In each leg of a small walking robot, this link joins the lift joint to the knee on the driven side. Both joints turn it through servo discs. Datum: the midpoint between the two axes, x along the link, y toward its upper side.
- Axes at x = ±37.5 mm. Each disc is 20 mm across with a 9 mm centring boss and four M2 holes on a 14.5 mm circle, one of them at -22 degrees from x. Two opposite holes are used; at the lift axis, left and right legs use different pairs.
- A post with an M3 thread ties it to a parallel link at (0, -7.3).
- Either servo can stall at 1.27 N·m. The foot pushes with up to 15 N.
- The thigh rises past vertical, and its upper side then comes near the body's edge.
- The centre screw of each disc must stay within reach from outside.
- 900 a year, for both sides of the robot.

One flat part can serve left and right if it has no front or back, so I cut it from 2 mm aluminium sheet with plain through holes. Laser, tumbling and anodising need no tool.

The link is 26 mm wide, which leaves 3 mm of metal beyond each 20 mm disc. A stall bends it with 1.27 N·m; through the disc's hole the section modulus is about 205 mm³, so the stress is only 6 MPa.

The middle line is an arc of 100 mm radius. It dips 7.3 mm at the centre, so it runs through the post's hole, and it makes the upper edge hollow, which gives room at the body when the thigh is raised.

Each pivot has a 9.2 mm hole for the boss, through which a screwdriver also reaches the centre screw. All four M2 holes are cut round it, so each side of the robot finds its pair.

The part in build123d (millimetres):

```python
"""Thigh drive plate."""

import math
from build123d import *

SHEET = 2  # thickness
FEMUR = 75  # lift axis to knee
M2_HOLE = 2.2
M3_HOLE = 3.2
DISC_CIRCLE, DISC_PILOT = 14.5, 9.2
THIGH_W, THIGH_R = 26, 100  # width, and radius of the middle line
THIGH_BOW = THIGH_R - math.sqrt(THIGH_R**2 - (FEMUR / 2) ** 2)
THIGH_DISC_TURN = -22


def thigh_outline():
    """A bowed link, its pivots on the x axis, with the hole for its post."""
    with BuildSketch(mode=Mode.PRIVATE) as sketch:
        with BuildLine() as middle:
            ThreePointArc((-FEMUR / 2, 0), (0, -THIGH_BOW), (FEMUR / 2, 0))
        SlotArc(middle.wire(), THIGH_W)
        with Locations((0, -THIGH_BOW)):
            Circle(M3_HOLE / 2, mode=Mode.SUBTRACT)
    return sketch.sketch


with BuildPart() as part:
    with BuildSketch():
        add(thigh_outline())
        with GridLocations(FEMUR, 0, 2, 1):
            Circle(DISC_PILOT / 2, mode=Mode.SUBTRACT)
            with PolarLocations(DISC_CIRCLE / 2, 4, THIGH_DISC_TURN):
                Circle(M2_HOLE / 2, mode=Mode.SUBTRACT)
    extrude(amount=SHEET / 2, both=True)

result = part.part
```
